This is the body of a robot arm's shoulder, and it holds two identical joint drives at right angles. Datum is the point where their axes cross.

One drive's mounting mouth faces along +z at 157 mm, the other along +y at 74 mm. Each drive goes in from its mouth. Its flange is 107 mm across and sits 27 mm deep, held by ten M5 screws on a 96 mm circle. Behind the flange it is 84 mm across and reaches 112 mm in from the mouth. The parts turning against each mouth are 130 mm across.

A cap, 120 mm across with a 103.8 mm spigot 5 mm long, gives access to both drives' electronics. Its seat is centred at y -36, z -8 and faces away from the mouths, 30° from -y toward -z. Three M3 screws hold it on a 111 mm circle.

Peak load is 204 Nm, as twist or bending at either mouth. The drives shed heat into the body. Indoors, IP54, 200 a year.

Two tubes that meet in a bend, hollow throughout, call for a casting. At 200 a year a sand mould with one core is the cheap way, and the three openings hold the core. A356 casts well and carries heat.

Strength isn't the limit. A 130 mm tube with 5 mm walls sees 204 Nm as 3.5 MPa, so the wall is 5 mm for sound filling. The long leg draws in a little toward the crossing, and the crotch is rounded to 5 mm.

Only the three ends are machined. Each mouth is bored to 107.2 mm, so the flange slips in, down to a shoulder at 27 mm. The ring behind it is 10 mm thick, which gives the M5 threads two diameters in aluminium. Ten screws at 7 kN hold 10 x 7,000 x 0.15 x 0.048 = 504 Nm by friction. An 85 mm bore lets the drive's body through.

The cap's ring is bored to 104 mm, with a chamfer that leads its seal in, and has three blind M3 threads.

CAD program (FreeCAD, mm):

```python
"""Shoulder housing."""

import math
import FreeCAD as App
import Part
from FreeCAD import Vector

WALL = 5
CAST_ON = 5
CAP_TILT = 30
CAP_SEAT = 9
CAP_SCREW_INSET = 9
CORE_R = 3                                # inside the castings
CAP_THREAD = 5.3
CAN_FLANGE = 5
SEAT_PLAY = 0.2

# A two-axis module; its two joints share every piece. A joint's z runs outward from the housing's mouth.
d = 130                                   # housing
long = 157                                # from the crossing of the axes to the mouth of the long leg
short = 74                                # and to the mouth of the short leg
cap = (120, 25, -36, -8)                  # diameter, height, y and z of its seat
gear = 107
circle = 96
bolt = 5
bolts = 10
case_h = 22
can = 84

shoulder = -case_h - CAN_FLANGE           # the housing's shoulder under the can's flange
ring_end = shoulder - 2 * bolt
seat = gear + SEAT_PLAY
opening = cap[0] - 16                     # under the cap
mount_thread = 2 * bolt + 1.5

PITCH = {2: 0.4, 3: 0.5, 4: 0.7, 5: 0.8, 6: 1, 8: 1.25, 10: 1.5, 16: 1.5, 20: 1.5, 22: 1.5}


def circle_points(d, count, start=0):
    return [(d / 2 * math.cos(a), d / 2 * math.sin(a))
            for a in (math.radians(start + 360 * k / count) for k in range(count))]


mount_holes = circle_points(circle, bolts)
cap_holes = circle_points(cap[0] - CAP_SCREW_INSET, 3, 90)


def profile(*points):
    """Half the section of a round piece; each point is (diameter, z)."""
    outline = [Vector(p[0] / 2, 0, p[1]) for p in points]
    return Part.Face(Part.makePolygon(outline + outline[:1]))


def turned(*points):
    return profile(*points).revolve(Vector(0, 0, 0), Vector(0, 0, 1), 360)


def tap_depth(size, length):
    """How far the core drill's full diameter runs in a blind hole with that length of thread."""
    return length + 3 * PITCH[size]


def blind_threads(points, size, z, length, frame):
    """Tapped holes that run down from z, with the core drill's hole and point below the thread."""
    core, end = size - PITCH[size], z - tap_depth(size, length)
    hole = turned((0, z), (size, z), (size, z - length), (core, z - length), (core, end), (0, end - 0.3 * core))
    return [hole.translated(Vector(x, y, 0)).transformed(frame.toMatrix()) for x, y in points]


def place(y, z, tilt=0):
    """A frame in the plane of the two axes, tilted about x."""
    return App.Placement(Vector(0, y, z), App.Rotation(Vector(1, 0, 0), tilt))


long_mouth = place(0, long)
short_mouth = place(short, 0, -90)
cap_seat = place(cap[2], cap[3], 90 + CAP_TILT)


def barrel(wall):
    """The short leg, which bends over from its mouth to the cap's seat."""
    sections = ((short_mouth * place(0, CAST_ON), d),
                (place(short / 3, 0, -90 + CAP_TILT / 5), d + 2),
                (cap_seat * place(0, CAST_ON, 180), cap[0] - CAST_ON / 3))
    quarter = App.Placement(Vector(0, 0, 0), App.Rotation(Vector(0, 0, 1), 90))
    wires = [Part.Wire(Part.makeCircle(across / 2 - wall)).transformed((frame * quarter).toMatrix())
             for frame, across in sections]
    return Part.makeLoft(wires, True, False, False, 8)


def leg(wall, end):
    """The long leg: straight at its mouth, drawn in a little where it runs into the barrel."""
    r, straight = d / 2 - wall, long - 72
    bend = (7 ** 2 + straight ** 2) / (2 * 7)
    half = math.asin(straight / bend) / 2
    start, stop = Vector(0, r, straight), Vector(0, r - 7, 0)
    middle = Vector(0, r - bend + bend * math.cos(half), straight - bend * math.sin(half))
    lines = Part.makePolygon([stop, Vector(0, 0, 0), Vector(0, 0, long + end), Vector(0, r, long + end), start])
    outline = Part.Wire(lines.Edges + [Part.Arc(start, middle, stop).toShape()])
    return Part.Face(outline).revolve(Vector(0, 0, 0), Vector(0, 0, 1), 360)


def beyond(frame, z, size=300):
    """All that lies past z in that frame."""
    return Part.makeBox(size, size, size, Vector(-size / 2, -size / 2, z)).transformed(frame.toMatrix())


def module_skin():
    """The housing as cast, reaching past each of its three machined faces."""
    body = barrel(0).fuse(leg(0, CAST_ON).cut(beyond(cap_seat, CAST_ON - 1))).removeSplitter()
    crotch = [e for e in body.Edges
              if e.BoundBox.ZMin > 0 and e.BoundBox.ZMax < long - 75 and e.BoundBox.XLength > 1]
    return body.makeFillet(5, crotch)


def module_room():
    """The housing's hollow, which stops short of the three rings that are machined."""
    short_room = barrel(WALL).cut(beyond(short_mouth, ring_end)).cut(beyond(cap_seat, -CAP_SEAT))
    short_room = short_room.makeFillet(
        CORE_R, [e for e in short_room.Edges if e.BoundBox.YMin > short + ring_end - 0.1])

    room = leg(WALL, ring_end)
    room = room.makeFillet(CORE_R, [e for e in room.Edges if e.BoundBox.ZMin > long + ring_end - 0.1])
    room = room.cut(beyond(cap_seat, -CAP_SEAT - 1))
    short_ring = Part.makeCylinder(d / 2 - 2, 1 - ring_end, Vector(0, 0, ring_end - 1))
    room = room.cut(short_ring.transformed(short_mouth.toMatrix()))
    return room.fuse(short_room).removeSplitter()


housing = module_skin()
for face in (long_mouth, short_mouth, cap_seat):
    housing = housing.cut(beyond(face, 0))
housing = housing.cut(module_room())

for mouth in (long_mouth, short_mouth):
    # seat of gear and motor can
    bore = turned((0, 1), (seat + 3, 1), (seat, -0.5), (seat, shoulder), (can + 2, shoulder), (can + 1, shoulder - 0.5),
                  (can + 1, ring_end - 1.5), (0, ring_end - 1.5))
    housing = housing.cut(bore.transformed(mouth.toMatrix()))
    housing = housing.cut(blind_threads(mount_holes, bolt, shoulder, mount_thread, mouth))

bore = turned((0, 1), (opening + 4, 1), (opening, -1), (opening, -CAP_SEAT - 1.5), (0, -CAP_SEAT - 1.5))
housing = housing.cut(bore.transformed(cap_seat.toMatrix()))
housing = housing.cut(blind_threads(cap_holes, 3, 0, CAP_THREAD, cap_seat))

result = housing.removeSplitter()
Part.show(result)
```
